Small amplifiers sit close to the electrodes on our survey vehicle, each in its own dry pod at 500 m, so 50 bar outside. Design the pod's body; the lid is someone else's.

The datum is the lid's seat. The lid has a spigot 53.9 mm across and 10 mm long with one O-ring, and four M3 screws on a 63 mm circle that reach 6 mm in. The amplifier board is round, 53 mm across, on two M3 screws 44 mm apart, and needs 20 mm clear between it and the spigot for wiring. At the far end one connector screws in, 7/16-20, with a 12 mm thread.

Two cable ties, 5 mm wide, strap the pod to a 40 mm square tube, and it mustn't slide out of them. No metal hull, please: the electrodes nearby read microvolts. 48 a year.

Metal is ruled out, so I turn the body from acetal bar, which machines to a good O-ring bore and takes threads.

The bore is 54 mm for 35 mm down from the lid and ends in a ledge that carries the board. That leaves 25 mm above the ledge, less the board. Below it only wires need room, so the bore shrinks to 34 mm and the wall grows to 16 mm.

Apart from the 3 mm left beside the lid's screw holes, and 3.5 mm between the board's screw holes and the 34 mm bore, the thinnest wall is 6 mm, beside the board. At 5 MPa its inner face sees 10 × 33² / (33² − 27²) = 30 MPa. Acetal carries that for a dive, but it creeps, so a long pressure soak must prove it.

The outside is 66 mm with a 72 mm rim at each end. The lid's rim is needed, since a screw on a 63 mm circle would break out of 66 mm. Between the rims the ties can't slide off. The floor is 12 mm thick, the length of the connector's thread. Overall length is 80 mm.

The part in OpenSCAD (millimetres):

```openscad
/* Pod body. z runs from the connector's end up to the lid's seat, the brief's datum, at z = 80. */

$fn = 180;
eps = 0.01;

UNF_7_16 = 11.11;  // outside diameter of the connector's thread, 7/16-20
PITCH = 0.5;  // M3
POD_D = 66;
POD_RIM = 72;
POD_L = 80;
POD_BORE = 54;
POD_LEDGE = 45;
POD_PCD = 63;
PREAMP_PITCH = 44;

module drill(d, depth) {
    translate([0, 0, -depth])
        cylinder(d = d, h = depth + eps);
}

// A blind thread, with its pilot hole three pitches deeper.
module tap(d, depth) {
    drill(d, depth);
    drill(d - PITCH, depth + 3 * PITCH);
}

module circle_of(count, d, z = 0, start = 0) {
    for (k = [0 : count - 1])
        rotate([0, 0, start + 360 * k / count])
            translate([d / 2, 0, z])
                children();
}

module half_section() {
    polygon([
        [UNF_7_16 / 2, 0],
        [POD_RIM / 2 - 1.5, 0],
        [POD_RIM / 2, 1.5],
        [POD_RIM / 2, 10],
        [POD_D / 2, 10],
        [POD_D / 2, POD_L - 16],
        [POD_RIM / 2, POD_L - 16],
        [POD_RIM / 2, POD_L - 0.3],
        [POD_RIM / 2 - 0.3, POD_L],
        [POD_BORE / 2 + 0.8, POD_L],
        [POD_BORE / 2, POD_L - 0.8],
        [POD_BORE / 2, POD_LEDGE],
        [34 / 2, POD_LEDGE],
        [34 / 2, 12],
        [UNF_7_16 / 2, 12]
    ]);
}

difference() {
    rotate_extrude()
        half_section();
    circle_of(4, POD_PCD, POD_L, 45)
        tap(3, 9);
    circle_of(2, PREAMP_PITCH, POD_LEDGE)
        tap(3, 8);
}
```
